Datum: the belt's middle plane, positive towards the reducer.
- Role: turns the hollow input of a robot's forearm reducer from a toothed belt.
- Belt: HTD 5M, 9 mm wide. The pulley needs 48 teeth; the motor's pulley has flanges on both sides.
- Reducer input: end face at +7, outside diameter 68 mm, bore 55 mm, six M3 threads 8.5 mm deep on a 62 mm circle.
- A tube of 53 mm passes through the middle and turns separately.
- The belt is slipped on from the side away from the reducer.
- Torque 1.84 N·m at peak; about 2,830 rpm.
- Dry, closed room.
- Quantity: 500 a year.

A large bore and a light load lead to a thin aluminium ring. The belt pulls only 1.84 / 0.0382 = 48 N, and low inertia helps a part that turns at 2,830 rpm. It is turned from 6061 tube; the 48 grooves and the holes are milled. 

Forty-eight teeth give an outside of 75.25 mm. The 55 mm bore clears the inner tube by 1 mm all round. The six screws pass lengthwise between bore and grooves, with 1.8 mm of metal inside their holes and 2.8 mm outside.

A recess of 68 mm, 1.5 mm deep, fits over the reducer's input and centres the pulley, so the screws need not.

There is one flange, 82 mm across, on the reducer side. The other side stays open for the belt, which the motor's flanged pulley keeps in line.

The model, in build123d:

```python
"""Ring pulley."""

import math
from typing import NamedTuple
from build123d import *

STOCK = 2.5  # on cast faces that are machined
LEAD_IN = 0.5  # chamfer on seats and turned edges
COARSE = {3: 0.5, 4: 0.7, 5: 0.8, 6: 1, 8: 1.25, 10: 1.5, 12: 1.75}  # ISO 261 pitches
CLEAR = {3: 3.4, 4: 4.5, 5: 5.5, 6: 6.6, 8: 9, 10: 11, 12: 13.5}  # ISO 273 medium
J4_INPUT = (55, 68, 32, 62)  # the reducer's hollow input: bore, outside, how far its end stands behind the seat of the reducer's case, M3 bolt circle
J4_SEAT_X = 200
J4_BELT = (5, 9, 90, 48, 24)  # pitch, width, teeth of belt, driven pulley and motor pulley
J4_BELT_X = 161


def sin(angle):
    return math.sin(math.radians(angle))


def cos(angle):
    return math.cos(math.radians(angle))


def facing(way, x=0.0, y=0.0, z=0.0):
    """The plane through a point that looks along "+X", "-Y" and so on."""
    normal = [float(way[0] + "1") * (way[1] == axis) for axis in "XYZ"]
    return Plane((x, y, z), (0, 1, 0) if way[1] == "X" else (1, 0, 0), normal)


def spots(face, places):
    return [Plane(face.from_local_coords((u, v, 0)), face.x_dir, face.z_dir) for u, v in places]


def circle(face, diameter, count, start=0.0):
    return spots(face, [(diameter / 2 * cos(start + 360 * k / count), diameter / 2 * sin(start + 360 * k / count)) for k in range(count)])


class Holes(NamedTuple):
    """Holes of one size. Each spot is a plane on the mouth that looks out of the metal."""
    name: str
    spots: list
    d: float
    depth: float
    kind: str = "drilled"  # or tapped, reamed, spotfaced
    through: bool = False
    fine: float = 0  # the pitch, where it is not the coarse one
    point: float = 140  # the angle of a blind hole's floor
    sunk: float = 0  # depth of the countersink in a mouth that lies open

    @property
    def pitch(self):
        return self.fine or COARSE[self.d]


class Seat(NamedTuple):
    """A round machined face or bore, sunk by depth from its plane; an island may stay in its middle."""
    name: str
    face: Plane
    d: float
    depth: float
    cored: float = 0  # the opening that is there before
    fit: bool = False
    island: float = 0


class Pad(NamedTuple):
    """A flat that is milled right across, or sunk with the cutter's corners."""
    name: str
    face: Plane
    width: float
    height: float
    corner: float = 0


def clearance(name, places, d, depth):
    return Holes(name, places, CLEAR[d], depth, "drilled", True)


def spun(points):
    """A solid of revolution about z from (radius, height) corners."""
    with BuildPart(mode=Mode.PRIVATE) as part:
        with BuildSketch(Plane.XZ):
            Polygon(*points, align=None)
        revolve(axis=Axis.Z)
    return part.part


def run_out(holes):
    """How much deeper than a blind thread or reamed seat its drill goes."""
    return 2.5 * holes.pitch if holes.kind == "tapped" else 0.55


def pilot_drill(holes):
    return round(holes.d - holes.pitch + 0.01, 1) if holes.kind == "tapped" else holes.d - 0.2 * (holes.kind == "reamed")


def cutter(feature):
    """The metal that a feature takes away."""
    if isinstance(feature, Pad):
        return [prism(oblong(feature.width, feature.height, feature.corner), feature.face, 2 * STOCK)]
    r, depth = feature.d / 2, feature.depth
    if isinstance(feature, Seat):
        lead, inner = LEAD_IN * feature.fit, feature.island / 2
        mouth = [(r, -lead), (r + lead, 0), (r + lead, 2 * STOCK)] if lead else [(r, 2 * STOCK)]
        return [feature.face * spun([(inner, -depth), (r, -depth), *mouth, (inner, 2 * STOCK)])]
    if feature.through or feature.kind == "spotfaced":
        end = [(0, -depth - 0.01 * feature.through), (r, -depth - 0.01 * feature.through)]
    else:
        drill = pilot_drill(feature) / 2
        floor = -depth - run_out(feature) * (drill < r)
        end = [(0, floor - drill / math.tan(math.radians(feature.point / 2))), (drill, floor)] + [(drill, -depth), (r, -depth)] * (drill < r)
    mouth = [(r, -feature.sunk), (r + feature.sunk + 1, 1)] if feature.sunk else [(r, 1)]
    tool = spun([*end, *mouth, (0, 1)])
    return [spot * tool for spot in feature.spots]


def machine(features):
    """Cuts the features into the part that is being built."""
    for kinds in ((Pad, Seat), Holes):
        if tools := [tool for feature in features if isinstance(feature, kinds) for tool in cutter(feature)]:
            add(tools, mode=Mode.SUBTRACT)


def outline(points, radius=0.0):
    """A polygon with rounded corners; radius may be a list, one for each corner."""
    with BuildSketch(mode=Mode.PRIVATE) as sketch:
        area = sum(a[0] * b[1] - a[1] * b[0] for a, b in zip(points, points[1:] + points[:1]))
        Polygon(*(points if area > 0 else points[::-1]), align=None)
        for point, r in zip(points, radius if isinstance(radius, list) else [radius] * len(points)):
            if r:
                fillet(sketch.vertices().sort_by_distance((*point, 0))[0], r)
    return sketch.sketch


def oblong(width, height, radius, u=0.0, v=0.0):
    return outline([(u + i * width / 2, v + j * height / 2) for i, j in ((-1, -1), (1, -1), (1, 1), (-1, 1))], radius)


def prism(sketch, plane, amount, taper=0.0):
    return extrude((plane * sketch).faces()[0], amount, dir=plane.z_dir, taper=taper, mode=Mode.PRIVATE)


def broken(points, size=LEAD_IN):
    """An anticlockwise profile with its square outside corners chamfered."""
    result = []
    for k, point in enumerate(points):
        here = Vector(point)
        a, b = here - Vector(points[k - 1]), Vector(points[(k + 1) % len(points)]) - here
        if point[0] > 0 and a.normalized().cross(b.normalized()).Z > 0.99:
            cut = min(size, round(min(a.length, b.length) / 4, 1))
            result += [(round(p.X, 3), round(p.Y, 3)) for p in (here - a.normalized() * cut, here + b.normalized() * cut)]
        else:
            result.append(point)
    return result


def stepped(outside, inside=None):
    """A chamfered profile from the steps (diameter, from, to) of its outside and of its bore."""
    inside = inside or [(0, outside[0][1], outside[-1][2])]
    return broken([(d / 2, z) for d, *ends in outside for z in ends] + [(d / 2, z) for d, *ends in inside for z in ends][::-1])


def turn(profile, grooves=()):
    """Revolves a profile, less its grooves (diameter, from, to), into the part that is being built."""
    with BuildSketch(mode=Mode.PRIVATE) as section:
        Polygon(*profile, align=None)
        for d, start, end in grooves:
            with Locations((d / 2, start)):
                Rectangle(d, end - start, align=Align.MIN, mode=Mode.SUBTRACT)
    revolve(Plane.XZ * section.sketch, axis=Axis.Z)


HTD = {3: (0.38, 0.8, 1.28, 1.9, 1.2), 5: (0.57, 1.17, 2.16, 3.1, 1.5)}
PULLEY_FACE = 10.3


def pulley_diameter(pitch, teeth):
    return round(teeth * pitch / math.pi - 2 * HTD[pitch][0], 2)


def cut_grooves(pitch, teeth, start, end, form=()):
    """Cuts a pulley's round-bottomed grooves into the part that is being built; one lies along x."""
    _, _, depth, width, _ = form or HTD[pitch]
    with BuildSketch(mode=Mode.PRIVATE) as groove:
        with Locations((pulley_diameter(pitch, teeth) / 2 - depth + width, 0)):
            SlotOverall(2 * width, width)
    tool = prism(groove.sketch, Plane.XY.offset(start), end - start).solid()
    add([Rot(0, 0, 360 * k / teeth) * tool for k in range(teeth)], mode=Mode.SUBTRACT)


RING_SEAT = J4_SEAT_X - J4_INPUT[2] - J4_BELT_X  # from the belt's plane
RING_ENDS, RING_FLANGE = (RING_SEAT - 13, RING_SEAT + 1.5), (82, PULLEY_FACE / 2)
RING_PULLEY = stepped(
    [(pulley_diameter(J4_BELT[0], J4_BELT[3]), RING_ENDS[0], RING_FLANGE[1]), (*RING_FLANGE, RING_ENDS[1])],
    [(J4_INPUT[0], RING_ENDS[0], RING_SEAT), (J4_INPUT[1], RING_SEAT, RING_ENDS[1])])
RING_SCREWS = circle(facing("-Z", z=RING_ENDS[0]), J4_INPUT[3], 6)
RING_PULLEY_HOLES = [clearance("screws", RING_SCREWS, 3, RING_SEAT - RING_ENDS[0])]

with BuildPart() as pulley:
    turn(RING_PULLEY)
    machine(RING_PULLEY_HOLES)
    cut_grooves(J4_BELT[0], J4_BELT[3], RING_ENDS[0], RING_FLANGE[1])

result = pulley.part
```
